- Carries five reagent troughs on a robot's 22.5 mm track. Datum: x back from its front face, z up from its underside.
- Troughs: 89.7 x 20 mm, round ends, 0.75° draft, 30° vee floors; centres x 50, 146, 242, 338, 434; keels 3 wide, z 10.4.
- Rails below: M3 bosses, 9.8 wide, 1 high, at x 29, 109, 189, 269, 298, 378, 458. Those at 269 and 298 locate; the rest slide 1.5. Drip holes, 6.5 wide, under the trough centres.
- Handle: 3.8 mm tenon, 16 long, from the left at x 1.5, z 41.5; M3 at z 10.5. Shield its root, which rises forwards at 30° from z 44.1.
- Catch: block 18.6 x 10.8, its upright front edges rounded 2.5, against x 473.5; M3 at z 5.5. A deck bar crosses at x 491, up to z 7.5.
- Magnet 6 x 3: rear face, z 18.
- Right-hand reader: 8 x 30 view of each trough.
- Capacitive level sensing; spills drain; ethanol wiping.
- 1,000 a year.

Level sensing wants metal close under the liquid, and 20 mm troughs in a 22.5 mm track leave room only for thin walls. So the body is aluminium 6061-T6, milled from bar and anodised, 22 mm wide with 1 mm beside each pocket, just below its chamfered mouth.

Each pocket is 36 mm deep with round ends for the cutter. A 120 degree vee seat in its floor centres the trough and sets its height. A 5 mm drain empties it, and a 10 mm slot in the right wall gives the reader its view.

Only 5 mm of metal stands ahead of the first pocket, too little for a screw at the tenon's height. So a 4 mm cross hole breaks through the front face and traps the tenon, and the handle's screw goes in below the pocket floor. A wedge-shaped nose covers the root.

Underneath, two round recesses locate the rails and five long ones let them slide. At the rear, a 19 mm channel keeps the catch from turning, and a step clears the bar.

CAD program (CadQuery, mm):

```python
"""Body."""

from math import radians, tan
import cadquery as cq

LENGTH, WIDTH, HEIGHT = 494, 22, 50  # for a deck track of 22.5; 497 long with the handle's plate
NOSE_LENGTH = 8
NOSE_TIP, NOSE_SLOPE = 1, 30  # the nose is a wedge that covers the handle's root
STEP_LENGTH, STEP_HEIGHT = 11, 11
CHANNEL_LENGTH, CHANNEL_WIDTH, CHANNEL_CORNER = 9.5, 19, 2.5  # runs on from the step, and takes the catch's root
POCKETS, PITCH, FIRST_POCKET = 5, 96, 50
POCKET_WIDTH, POCKET_CENTRES, POCKET_DEPTH, LEAD_IN = 20, 70, 36, 0.5  # 0.25 of play beside the 50 mL trough, 0.4 at its ends
POCKET_DRAFT, FLOOR_RADIUS = 0.5, 1  # takes any trough with this draft or more
SEAT_DEPTH, SEAT_SLOPE = 4.5, 30  # 120 degree vee under each trough
DRAIN_D = 5
SLOT_WIDTH, SLOT_OFFSET, SLOT_ROUND = 10, 34.5, 2
RECESS_D, RECESS_DEPTH = 10, 1  # for the runners' bosses
SOCKET_D, SOCKET_X, SOCKET_Z, SOCKET_DEPTH = 4, 1.5, 41.5, 16.5  # cross hole from the far side, open to the front face
MAGNET_Z = 18
MAGNET_HOLE = 6.2
MAGNET_DEPTH = 3.2
POCKET_X = [FIRST_POCKET + PITCH * i for i in range(POCKETS)]
NOSE_ROOT_Z = HEIGHT - NOSE_TIP - NOSE_LENGTH * tan(radians(NOSE_SLOPE))
CHANNEL_X = LENGTH - STEP_LENGTH - CHANNEL_LENGTH
SCREW_D = 3
TAP_DRILL = 2.5
RUNNER_THREAD, RUNNER_DRILL, END_THREAD, END_DRILL = 6, 7, 6.5, 8
RUNNER_SCREW_PITCH, FROM_JOINT, FRONT_SCREWS, REAR_SCREWS = 80, 14.5, 4, 3
HANDLE_SCREW_Z = 10.5  # below the first pocket's floor
RUNNER_JOINT = 283.5
SLIP = 1.5  # the screw next to the joint places a runner; slots at the others let the acetal shrink and grow
RUNNER_SCREW_X = sorted(RUNNER_JOINT + way * (FROM_JOINT + RUNNER_SCREW_PITCH * i) for way, count in ((-1, FRONT_SCREWS), (1, REAR_SCREWS)) for i in range(count))
FIXED_X = [RUNNER_JOINT - FROM_JOINT, RUNNER_JOINT + FROM_JOINT]
SLOTTED_X = [x for x in RUNNER_SCREW_X if x not in FIXED_X]


def drilled(d, depth, point=118, thread=0):
    """A blind hole down from z = 0, with the drill's point and an M3 thread of that length."""
    profile = [(0, 0)]
    if thread:
        profile += [(SCREW_D / 2, 0), (SCREW_D / 2, -thread), (d / 2, -thread)]
    else:
        profile += [(d / 2, 0)]
    profile += [(d / 2, -depth), (0, -depth - d / 2 / tan(radians(point / 2)))]
    return cq.Workplane("XZ").polyline(profile).close().revolve(360, (0, 0, 0), (0, 1, 0))


floor = HEIGHT - POCKET_DEPTH
seat_half = SEAT_DEPTH / tan(radians(SEAT_SLOPE))
mouth = cq.Workplane("XY", origin=(0, 0, HEIGHT - LEAD_IN)).slot2D(POCKET_CENTRES + POCKET_WIDTH, POCKET_WIDTH)
pocket = (
    mouth.extrude(LEAD_IN - POCKET_DEPTH, taper=POCKET_DRAFT)
    .faces("<Z").edges().fillet(FLOOR_RADIUS)
)
lead_in = (
    cq.Workplane("XY", origin=(0, 0, HEIGHT - LEAD_IN))
    .slot2D(POCKET_CENTRES + POCKET_WIDTH, POCKET_WIDTH)
    .extrude(LEAD_IN, taper=-45)
)
pocket = pocket.union(lead_in)
# vee seat with conical ends
seat = (
    cq.Workplane("YZ")
    .polyline([(0, floor - SEAT_DEPTH), (seat_half, floor), (-seat_half, floor)]).close()
    .extrude(POCKET_CENTRES / 2, both=True)
)
for x in (-POCKET_CENTRES / 2, POCKET_CENTRES / 2):
    cone = cq.Solid.makeCone(seat_half, 0, SEAT_DEPTH, cq.Vector(x, 0, floor), cq.Vector(0, 0, -1))
    seat = seat.union(cq.Workplane(obj=cone))
drain = cq.Workplane("XY").circle(DRAIN_D / 2).extrude(floor)
# barcode slot through the near wall, its mouth rounded
slot = (
    cq.Workplane("XZ")
    .moveTo(SLOT_OFFSET - SLOT_WIDTH / 2 - 1.5 * SLOT_ROUND, HEIGHT)
    .lineTo(SLOT_OFFSET - SLOT_WIDTH / 2 - SLOT_ROUND, HEIGHT)
    .tangentArcPoint((SLOT_ROUND, -SLOT_ROUND))
    .lineTo(SLOT_OFFSET - SLOT_WIDTH / 2, floor)
    .lineTo(SLOT_OFFSET + SLOT_WIDTH / 2, floor)
    .lineTo(SLOT_OFFSET + SLOT_WIDTH / 2, HEIGHT - SLOT_ROUND)
    .tangentArcPoint((SLOT_ROUND, SLOT_ROUND))
    .lineTo(SLOT_OFFSET + SLOT_WIDTH / 2 + 1.5 * SLOT_ROUND, HEIGHT)
    .lineTo(SLOT_OFFSET + SLOT_WIDTH / 2 + 1.5 * SLOT_ROUND, HEIGHT + 1)
    .lineTo(SLOT_OFFSET - SLOT_WIDTH / 2 - 1.5 * SLOT_ROUND, HEIGHT + 1)
    .close()
    .extrude(WIDTH / 2)
)
pocket = pocket.union(seat).union(drain).union(slot)

body = (
    cq.Workplane("XZ")
    .polyline([(0, 0), (LENGTH - STEP_LENGTH, 0), (LENGTH - STEP_LENGTH, STEP_HEIGHT), (LENGTH, STEP_HEIGHT), (LENGTH, HEIGHT),
               (-NOSE_LENGTH, HEIGHT), (-NOSE_LENGTH, HEIGHT - NOSE_TIP), (0, NOSE_ROOT_Z)])
    .close()
    .extrude(WIDTH / 2, both=True)
)
for x in POCKET_X:
    body = body.cut(pocket.translate((x, 0, 0)))

channel = (
    cq.Workplane("XY", origin=(CHANNEL_X, 0, 0))
    .box(LENGTH - CHANNEL_X, CHANNEL_WIDTH, STEP_HEIGHT, centered=(False, True, False))
    .edges("|Z").fillet(CHANNEL_CORNER)
)
body = body.cut(channel)

round_recesses = cq.Workplane("XY").pushPoints([(x, 0) for x in FIXED_X]).circle(RECESS_D / 2).extrude(RECESS_DEPTH)
long_recesses = cq.Workplane("XY").pushPoints([(x, 0) for x in SLOTTED_X]).slot2D(SLIP + RECESS_D, RECESS_D).extrude(RECESS_DEPTH)
body = body.cut(round_recesses).cut(long_recesses)

runner_hole = drilled(TAP_DRILL, RUNNER_DRILL, 140, RUNNER_THREAD).rotate((0, 0, 0), (1, 0, 0), 180)
for x in RUNNER_SCREW_X:
    body = body.cut(runner_hole.translate((x, 0, RECESS_DEPTH)))

end_hole = drilled(TAP_DRILL, END_DRILL, thread=END_THREAD)
body = body.cut(end_hole.rotate((0, 0, 0), (0, 1, 0), -90).translate((0, 0, HANDLE_SCREW_Z)))
body = body.cut(end_hole.rotate((0, 0, 0), (0, 1, 0), 90).translate((CHANNEL_X, 0, STEP_HEIGHT / 2)))

socket = drilled(SOCKET_D, SOCKET_DEPTH).rotate((0, 0, 0), (1, 0, 0), -90)
body = body.cut(socket.translate((SOCKET_X, WIDTH / 2, SOCKET_Z)))

magnet_hole = drilled(MAGNET_HOLE, MAGNET_DEPTH).rotate((0, 0, 0), (0, 1, 0), 90)
body = body.cut(magnet_hole.translate((LENGTH, 0, MAGNET_Z)))

result = body
```
